- One of three planets in an excavator's swing reducer; 9,000 needed a year.
- It meshes with a 26-tooth sun and a fixed 76-tooth ring. Both are module 4, 25° pressure angle and standard depth, each at 102 mm centre distance.
- The sun and the ring slide into mesh along the axis, by hand and partly blind.
- It turns on two needle cages, K43 x 48 x 27, with a 3 mm ring between them, all on a 43 mm shaft. The needles run directly on the gear and need 58 to 62 HRC.
- Bronze washers, 70 mm across, face it at both ends, 57.4 mm apart. End play must be 0.2 to 0.8 mm.
- Each mesh applies up to 13.1 kN at the pitch circle, in both directions.
- Speed is up to 274 rpm, submerged in gear oil.

Ring minus sun, halved, gives 25 teeth, with tips at 108 mm. Two cages and the ring add up to 57 mm, so that is the width, and it leaves 0.4 mm end play.

Flank contact comes to about 930 MPa and the bore is a needle raceway, so I use carburised 16MnCr5. The blank is drop forged, which saves cutting a 2.6 kg gear from a 4.3 kg slug. It is then turned, hobbed and chamfered. After hardening only the bore, 48 G6, and the end faces are ground. The teeth are not ground, so they are cut 0.35 mm thin for backlash.

There are 21 mm of metal between bore and tooth roots. The flat end faces stop at 94 mm diameter, well outside the washers, and the tooth ends slope back from there. That slope and the flank chamfers, which widen toward the tips, help the teeth find the sun and ring.

CAD program (FreeCAD, mm):

```python
"""Planet gear."""

from math import acos, atan2, cos, pi, radians, sin, tan
import FreeCAD as App
import Part
from FreeCAD import Vector

MODULE, PRESSURE_ANGLE, TEETH = 4, 25, 25
BACKLASH = 0.35  # off the planet's teeth, which are hardened and not ground
GEAR_W = 57
TIP_R = MODULE * (TEETH / 2 + 1)
ROOT_R = TIP_R - 2.25 * MODULE
ROOT_FILLET = 1  # an arc for the curve that the hob leaves
THRUST_R, THRUST_H = 47, 0.8  # flat face at each end, from which the teeth slope away
TIP_CHAMFER_R, TIP_CHAMFER_Z = 3, 1.8
VEE_ROOT_W, VEE_ANGLE, VEE_SLOPE, VEE_DEPTH = 2.4, 24, 15, 0.2
BORE_CHAMFER = 0.8
RACE_D = 48.02

ORIGIN, Z_AXIS = Vector(0, 0, 0), Vector(0, 0, 1)


def polar(r, angle):
    return Vector(r * cos(angle), r * sin(angle), 0)


def arc(start, middle, end):
    return Part.Arc(start, middle, end).toShape()


def spline(points):
    curve = Part.BSplineCurve()
    curve.interpolate(points)
    return curve.toShape()


def root_arc(flank, inner_r, radius):
    """Where an arc between flank and root circle leaves the flank, and its centre and middle."""
    low, high = 0, 0.5
    for _ in range(40):
        t = (low + high) / 2
        u = flank.getParameterByLength(t * flank.Length)
        tangent = flank.tangentAt(u)
        normal = Vector(-tangent.y, tangent.x, 0)
        centre = flank.valueAt(u) + normal * radius
        if centre.Length < inner_r + radius:
            low = t
        else:
            high = t
    inward = centre / centre.Length + normal
    middle = centre - inward * (radius / inward.Length)
    return t, centre, middle


def toothed(teeth, module, angle, inner_r, outer_r, backlash=0, root_fillet=1):
    """A disc with involute teeth from inner_r to outer_r, the first on +x."""
    alpha = radians(angle)
    base_r = module * teeth / 2 * cos(alpha)
    points = []
    for k in range(7):
        r = inner_r + (outer_r - inner_r) * k / 6
        roll = acos(min(base_r / r, 1))
        half = (pi / 2 - backlash / module) / teeth + tan(alpha) - alpha - tan(roll) + roll
        points.append(polar(r, half))
    involute = spline(points)
    start, centre, middle = root_arc(involute, inner_r, root_fillet)

    # the flank above its root fillet, as radii and angles from the middle of the tooth
    flank = []
    for k in range(13):
        t = start + (1 - start) * k / 12
        p = involute.valueAt(involute.getParameterByLength(t * involute.Length))
        flank.append((p.Length, atan2(p.y, p.x)))
    root_half = atan2(centre.y, centre.x)
    fillet_r, fillet_half = middle.Length, atan2(middle.y, middle.x)

    outline = []
    for k in range(teeth):
        mid = 2 * pi * k / teeth
        rising = [polar(r, mid - half) for r, half in flank]
        falling = [polar(r, mid + half) for r, half in reversed(flank)]
        root_start = polar(inner_r, mid + root_half)
        root_end = polar(inner_r, mid + 2 * pi / teeth - root_half)
        outline += [
            arc(polar(inner_r, mid - root_half), polar(fillet_r, mid - fillet_half), rising[0]),
            spline(rising),
            arc(rising[-1], polar(outer_r, mid), falling[0]),
            spline(falling),
            arc(falling[-1], polar(fillet_r, mid + fillet_half), root_start),
            arc(root_start, polar(inner_r, mid + pi / teeth), root_end),
        ]
    return Part.Face(Part.Wire(outline))


def flank_chamfer():
    """What the chamfer mill takes from both flanks of a gap on +x, at the planet's upper end."""
    length, height = TIP_R - ROOT_R + 1, 2
    root, mouth = VEE_ROOT_W / 2, VEE_ROOT_W / 2 + length * tan(radians(VEE_ANGLE))
    floor = Part.Face(Part.makePolygon([
        Vector(0, -root, 0), Vector(length, -mouth, 0), Vector(length, mouth, 0),
        Vector(0, root, 0), Vector(0, -root, 0),
    ]))
    # in and out again rounds the corners; the 45 degree sides then lead down to the floor
    rim = floor.makeOffset2D(-ROOT_FILLET).makeOffset2D(ROOT_FILLET + height)
    vee = rim.extrude(Vector(0, 0, height + 1))
    vee = vee.makeChamfer(height, [e for e in vee.Edges if e.BoundBox.ZMax < 0.1])
    vee.Placement = App.Placement(
        Vector(ROOT_R, 0, GEAR_W / 2 - VEE_DEPTH),
        App.Rotation(Vector(0, 1, 0), VEE_SLOPE),
    )
    return vee


teeth = toothed(TEETH, MODULE, PRESSURE_ANGLE, ROOT_R, TIP_R, BACKLASH, ROOT_FILLET)
vee = flank_chamfer()
vees = [vee.rotated(ORIGIN, Z_AXIS, (k + 0.5) * 360 / TEETH) for k in range(TEETH)]

# the upper half, then its mirror image
face, ends = GEAR_W / 2, GEAR_W / 2 - THRUST_H
profile = [
    (RACE_D / 2, 0), (TIP_R + TIP_CHAMFER_R, 0), (TIP_R + TIP_CHAMFER_R, ends - 2 * TIP_CHAMFER_Z),
    (TIP_R - TIP_CHAMFER_R, ends), (THRUST_R, face),
    (RACE_D / 2 + BORE_CHAMFER, face), (RACE_D / 2, face - BORE_CHAMFER),
    (RACE_D / 2, 0),
]
blank = Part.Face(Part.makePolygon([Vector(x, 0, z) for x, z in profile]))
blank = blank.revolve(ORIGIN, Z_AXIS, 360)
half = teeth.extrude(Vector(0, 0, GEAR_W / 2)).common(blank).cut(vees)
gear = half.fuse(half.mirror(ORIGIN, Z_AXIS)).removeSplitter()

result = gear
Part.show(result)
```
